- Top plate of a four-rotor spraying drone's centre frame. It ties four arms together and carries the electronics. 1,000 a year; low cost matters.
- Datum: frame centre, y to the rear. The arms lie on the diagonals.
- Along each arm, two clamp caps (60 mm wide, 8 mm thick) are centred 102 and 160 mm out, with M3 screws 25 mm either side of the arm line. Upright webs have M3 threads at 111 and 151 mm out, also 25 mm to each side. An M4 bolt crosses the arm line at 102 mm.
- The arm tubes open 94 mm out; wires drop into them from above.
- On top: four M3 dampers at (±25, ±42) under a controller deck, and flat boxes at (0, 72), (0, 116) and (0, -80). Wires also pass down at (-88, 0) and (0, -126).
- Load: 110 N of lift, 655 mm out, pushes the outer cap up with 1.05 kN.
- The cover leaves 180 mm from the centre along the arms.

The plate has to tie the caps and webs into a stiff box, so it reaches just past the outer caps and no further. I rout it from 3 mm phenolic laminate. A routed sheet needs no mould, and carbon-epoxy would cost more than this part justifies.

The outline is 286 mm square with cut corners. The outer cap screws lie 8.3 mm from the edge. At left and right, where nothing is fastened, the sides draw in to 224 mm to save weight. A 60 mm square opening under the controller deck does the same.

Thirty-two 3.4 mm holes take the cap and web screws, which hold the plate down against the 1.05 kN. Four more hold the dampers, and four of 4.5 mm pass the M4 bolts. A 28 mm window 77 mm out on each arm line lets the wires bend into the tube's mouth. Two 20 mm holes pass the other looms. Every opening is round or has rounded corners, which suits the router.

The model, in CadQuery:

```python
"""Upper plate."""

import math

import cadquery as cq

ARM_ANGLES = (45, 135, 225, 315)
M3_CLEAR = 3.4
M4_CLEAR = 4.5
PLATE_T = 3
SEAT_XS, SEAT_SCREW_Y = (102, 160), 25
WEB_SCREW_X = 20
WEB_X = sum(SEAT_XS) / 2
UPPER_PLAN = [(95, -143), (143, -95), (112, -50), (112, 50), (143, 95), (95, 143)]
WINDOW_X, WINDOW_D = 77, 28
LOOM_HOLES, LOOM_HOLE_D = [(-88, 0), (0, -126)], 20
DAMPERS = [(x, y) for x in (-25, 25) for y in (-42, 42)]


def plan_of(angles, points):
    return [
        (
            x * math.cos(math.radians(angle)) - y * math.sin(math.radians(angle)),
            x * math.sin(math.radians(angle)) + y * math.cos(math.radians(angle)),
        )
        for angle in angles
        for x, y in points
    ]


SEAT_HOLES = plan_of(ARM_ANGLES, [(x, y) for x in SEAT_XS for y in (-SEAT_SCREW_Y, SEAT_SCREW_Y)])
WEB_SCREWS = plan_of(
    ARM_ANGLES,
    [(WEB_X + x, y) for y in (-SEAT_SCREW_Y, SEAT_SCREW_Y) for x in (-WEB_SCREW_X, WEB_SCREW_X)],
)
CROSS_BOLTS = plan_of(ARM_ANGLES, [(SEAT_XS[0], 0)])


def both_sides(half):
    return half + [(-x, y) for x, y in reversed(half)]


opening = (
    cq.Workplane("XY")
    .box(60, 60, PLATE_T, centered=(True, True, False))
    .edges("|Z")
    .fillet(10)
)

result = (
    cq.Workplane("XY")
    .polyline(both_sides(UPPER_PLAN))
    .close()
    .extrude(PLATE_T)
    .edges("|Z")
    .fillet(8)
    .faces(">Z")
    .workplane(origin=(0, 0, 0))
    .pushPoints(SEAT_HOLES + WEB_SCREWS + DAMPERS)
    .hole(M3_CLEAR)
    .pushPoints(CROSS_BOLTS)
    .hole(M4_CLEAR)
    .pushPoints(plan_of(ARM_ANGLES, [(WINDOW_X, 0)]))
    .hole(WINDOW_D)
    .pushPoints(LOOM_HOLES)
    .hole(LOOM_HOLE_D)
    .cut(opening)
)
```
